Piston for a single-acting air cylinder, bore 27.02 mm, 10,000 a year. It takes up to 17 bar on its rear, 975 N, and passes it to the rod. Datum: the face that backs the front stop ring; plus is rearward.

- Stop rings: rubber, 25.5 × 18.1 × 2 mm, one on the datum face and one on a face at +20. They must stay on by themselves. Each lands on an end piece with a recess 20 mm across and 3 deep; air enters through the rear recess.
- U-cup: 20.6 × 27 mm, 3.2 high. Wear ring: split, 1.59 thick, 6.35 wide.
- Return spring: bears through a 16.2 mm flange at +10, from the front.
- Rod: 7.92 mm stainless, shoulder at +13, then a 1/4-28 UNF stud whose end is riveted over at +23.2. Anaerobic sealant in socket and thread keeps air from leaking past it.

Keep it light. The rod is screwed in to 2.5 Nm, so the piston must be held.

Turned 6061-T6 keeps the moving mass down. The seal grooves, rod socket and thread are cut in one chucking, so the rod runs true to the bore.

The body is 26.6 mm, 0.21 mm clear a side; the wear ring, on a 23.7 mm floor, guides it and keeps the metal off the bore. The U-cup sits behind it in a 4 mm groove.

Each end has a 19.4 mm boss with an 18.4 mm neck. A stop ring snaps over the 0.5 mm lip and stays stretched. The bosses stand out 3.2 mm and enter the recesses with 1.8 mm to spare.

A 16.5 mm pocket takes the spring. Beyond it a 7.95 mm socket centres the rod, with an undercut to clear the shoulder's sharp edge. A 90° countersink at the rear receives the riveted end.

Two slots, 3 mm wide, cross the rear boss and run 0.8 mm deep under the ring. They take a pin spanner, and they let air reach the whole area at the start instead of the recess's 55%.

The part in build123d (millimetres):

```python
"""Piston. Grooves for wear ring, U-cup and bumpers; spring pocket and rod socket in front, tapped hub and slots behind."""

from build123d import *

INCH = 25.4
LEAD_L, LEAD = 1.2, 0.4  # lead-in at the mouth of the spring pocket
POCKET_D = 16.5
STUD_D = 0.25 * INCH
RIVET_D = 7.6
PISTON_D, PISTON_L, PISTON_POCKET, PISTON_CHAMFER = 26.6, 20, 10, 0.3
SOCKET_D, SOCKET_L = 7.95, 3  # centres the rod's ground shank, whose shoulder seats on its floor
UNDERCUT_D, UNDERCUT_L = 8.5, 0.7  # clears the shoulder's sharp edge
BOSS_D, BOSS_L, NECK_D, NECK_W = 19.4, 3.2, 18.4, 2.2  # a bumper snaps over the boss at each end
SLOT_W, SLOT_DEPTH, SLOT_CENTRES = 3, 4, 15  # two slots take a pin spanner and lead air under the bumper
CUP_D = 20.6
CUP_GROOVE_W = 4
CUP_Z = 13.5
BAND_D, BAND_GROOVE_W, BAND_Z = 23.7, 6.5, 2.5
HUB_Z, HUB_END = PISTON_POCKET + SOCKET_L, PISTON_L + BOSS_L  # the piston's thread
UP = (Align.CENTER, Align.CENTER, Align.MIN)
DOWN = (Align.CENTER, Align.CENTER, Align.MAX)

with BuildPart() as piston:
    for d, z, length in (PISTON_D, 0, PISTON_L), (BOSS_D, -BOSS_L, PISTON_L + 2 * BOSS_L):
        with Locations((0, 0, z)):
            Cylinder(d / 2, length, align=UP)
        rims = piston.edges().filter_by(GeomType.CIRCLE).sort_by(Axis.Z)
        chamfer([rims[0], rims[-1]], PISTON_CHAMFER)
    with BuildSketch(Plane.XZ):
        for d, z, width in ((BAND_D, BAND_Z, BAND_GROOVE_W), (CUP_D, CUP_Z, CUP_GROOVE_W),
                            (NECK_D, -NECK_W, NECK_W), (NECK_D, PISTON_L, NECK_W)):
            with Locations((d / 2, z)):
                Rectangle(PISTON_D, width, align=Align.MIN)
    revolve(axis=Axis.Z, mode=Mode.SUBTRACT)
    with Locations((0, 0, -BOSS_L)):
        Cone(POCKET_D / 2 + LEAD, POCKET_D / 2, LEAD_L, align=UP, mode=Mode.SUBTRACT)
        for d, floor in (POCKET_D, PISTON_POCKET), (SOCKET_D, HUB_Z):
            Cylinder(d / 2, BOSS_L + floor, align=UP, mode=Mode.SUBTRACT)
    with Locations((0, 0, HUB_Z)):
        Cone(SOCKET_D / 2, UNDERCUT_D / 2, UNDERCUT_L, align=DOWN, mode=Mode.SUBTRACT)
    with Locations((0, 0, HUB_END)):
        CounterSinkHole(STUD_D / 2, RIVET_D / 2, counter_sink_angle=90)
    with BuildSketch(Plane.XY.offset(HUB_END)), PolarLocations((SLOT_CENTRES + PISTON_D) / 2, 2):
        SlotCenterToCenter(PISTON_D, SLOT_W)
    extrude(amount=-SLOT_DEPTH, mode=Mode.SUBTRACT)

result = piston.part
```
